- Job: the base plate of a small three-wheeled indoor robot. It joins the drives, computer, battery and upper deck.
- Datum: deck centre, X forward, Y left.
- Drives hang below on lines at 0°, 120° and 240°. Each has four M3 threads, at radii 43 and 67 mm, 15 mm to either side.
- Wheel hubs have set screws 93 mm out on the same lines, below the deck. A key must reach them from above.
- Six M3 pillars stand at (105, ±45), (0, ±114) and (−86, ±75).
- Four M2.5 computer posts stand at (5.6, −3.7), (55.8, 25.3), (9.8, 105) and (−40.4, 76).
- Three motor leads with 15 × 5 mm plugs come up near (−10, 0) and need strain relief.
- Buyers add their own M3 equipment.
- Loads: 36 N through the pillars, at worst on one; 37 N up from a wheel.
- Room: within 126 mm of the centre. Dry indoor use. 300 a year.

Everything mounts on one flat plane, so a flat plate will do. I laser cut it from 2 mm 5052-H32 and tumble it. At 300 a year a cut file costs less than any press tool, and extra holes cost almost nothing.

The plate is 240 mm across, which leaves metal outside the pillars. With 36 N on the pillar at (0, 114), about 42 mm from the nearest drive's support, bending is 1,510 N·mm. Over some 50 mm of plate that is 45 MPa, well within 5052.

Three notches, 61 mm wide with their floors 91 mm from the centre, open the set screws to a key from above. Their inner corners have a 4 mm radius and the outer ones 2 mm.

The lead hole is 22 mm, so a 15 × 5 mm plug passes beside leads already through. Two 3.5 mm holes, 10 mm apart, take a cable tie. Of the forty-nine 3.2 mm holes, eight lie over the motor brackets, where no screw can pass: those 75 mm out on each drive's line, 15 mm to either side, and the two at (83, ±8). That leaves 41 for the buyer, some of them under the computer and battery.

The part in CadQuery (millimetres):

```python
"""Lower deck."""

import math
import cadquery as cq

HEADING = 150
M2_5 = 2.5
M3 = 3
CLEAR = {M2_5: 2.9, M3: 3.4}
DECK_D, DECK_T = 240, 2
PILLARS = [(x, side * y) for x, y in ((105, 45), (0, 114), (-86, 75)) for side in (1, -1)]
NOTCH_W, NOTCH_FLOOR, NOTCH_R, NOTCH_EDGE_R = 61, 91, 4, 2
CENTRE_HOLE_X, CENTRE_HOLE_D = -10, 22
SPARE_D = 3.2  # holes for the buyer's own equipment
WHEEL_SPARES = [(75, 15), (87, 24.5)]  # to both sides of each axle
LOWER_SPARE_PAIRS = [(-99, 48), (-28, 21), (-2, 17), (83, 8), (2, 105), (35, 109)]
LOWER_SPARES = [(-95, -43), (-96, 38), (-90, 53), (-97, -15), (-90, 11), (-84, -63), (-52, -42), (-58, -10), (-45, -16), (-26, 0), (-11, -78), (-2, -66),
                (-14, -33), (12, -20), (5, -47), (19, 0), (19, 16), (28, 17), (33, 4), (45, -29), (58, -39), (55, 0), (57, 35), (68, 33), (88, 69)]
LOWER_HOLES = [(24, 103, 12), (24, -103, 12), (83, 0, 6)]  # x, y, diameter
LOWER_SLOTS = [(66, 55, 10, 3.2, 60)]  # x, y, length, width, angle
WHEEL_ANGLES = (0, 120, 240)
BRACKET_HOLES = [(r, side * 15) for r in (43, 67) for side in (1, -1)]
COMPUTER_AT = (-32, -40)
COMPUTER_PITCH = (58, 92)
TIE_HOLE = 3.5
TIE_PITCH = 10
MOTOR_TIE = (-48, 0, 90)  # x, y, angle of its two holes in the lower deck


def polar(radius, angle):
    return radius * math.cos(math.radians(angle)), radius * math.sin(math.radians(angle))


def turned(x, y, angle):
    c, s = polar(1, angle)
    return x * c - y * s, x * s + y * c


def pairs(points):
    return [(x, side * y) for x, y in points for side in (1, -1)]


def from_centre(edge):
    return math.hypot(edge.Center().x, edge.Center().y)


COMPUTER_HOLES = [(sx * COMPUTER_PITCH[0] / 2, sy * COMPUTER_PITCH[1] / 2) for sx in (1, -1) for sy in (1, -1)]
COMPUTER_POSTS = [turned(COMPUTER_AT[0] + x, COMPUTER_AT[1] + y, -HEADING) for x, y in COMPUTER_HOLES]


def tie_holes(x, y, angle):
    dx, dy = polar(TIE_PITCH / 2, angle)
    return [(x + dx, y + dy), (x - dx, y - dy)]


# disc with a notch for each wheel
deck = (
    cq.Workplane("XY")
    .circle(DECK_D / 2)
    .extrude(DECK_T)
    .polarArray(NOTCH_FLOOR + DECK_D / 4, 0, 360, len(WHEEL_ANGLES))
    .rect(DECK_D / 2, NOTCH_W)
    .cutThruAll()
)
# horns at the rim, then the corners of the notch floors
deck = deck.edges("|Z").filter(lambda e: from_centre(e) > DECK_D / 2 - 1).fillet(NOTCH_EDGE_R)
deck = deck.edges("|Z").filter(lambda e: from_centre(e) < math.hypot(NOTCH_FLOOR, NOTCH_W / 2) + 1).fillet(NOTCH_R)

deck = (
    deck.faces(">Z")
    .workplane(origin=(0, 0, 0))
    .pushPoints(PILLARS + [turned(*p, a) for a in WHEEL_ANGLES for p in BRACKET_HOLES])
    .hole(CLEAR[M3])
    .pushPoints(COMPUTER_POSTS)
    .hole(CLEAR[M2_5])
    .pushPoints(LOWER_SPARES + pairs(LOWER_SPARE_PAIRS) + [turned(*p, a) for a in WHEEL_ANGLES for p in pairs(WHEEL_SPARES)])
    .hole(SPARE_D)
    .pushPoints(tie_holes(*MOTOR_TIE))
    .hole(TIE_HOLE)
)
for x, y, d in [(CENTRE_HOLE_X, 0, CENTRE_HOLE_D), *LOWER_HOLES]:
    deck = deck.pushPoints([(x, y)]).hole(d)
for x, y, length, width, angle in LOWER_SLOTS:
    deck = deck.pushPoints([(x, y)]).slot2D(length, width, angle).cutThruAll()

result = deck
```
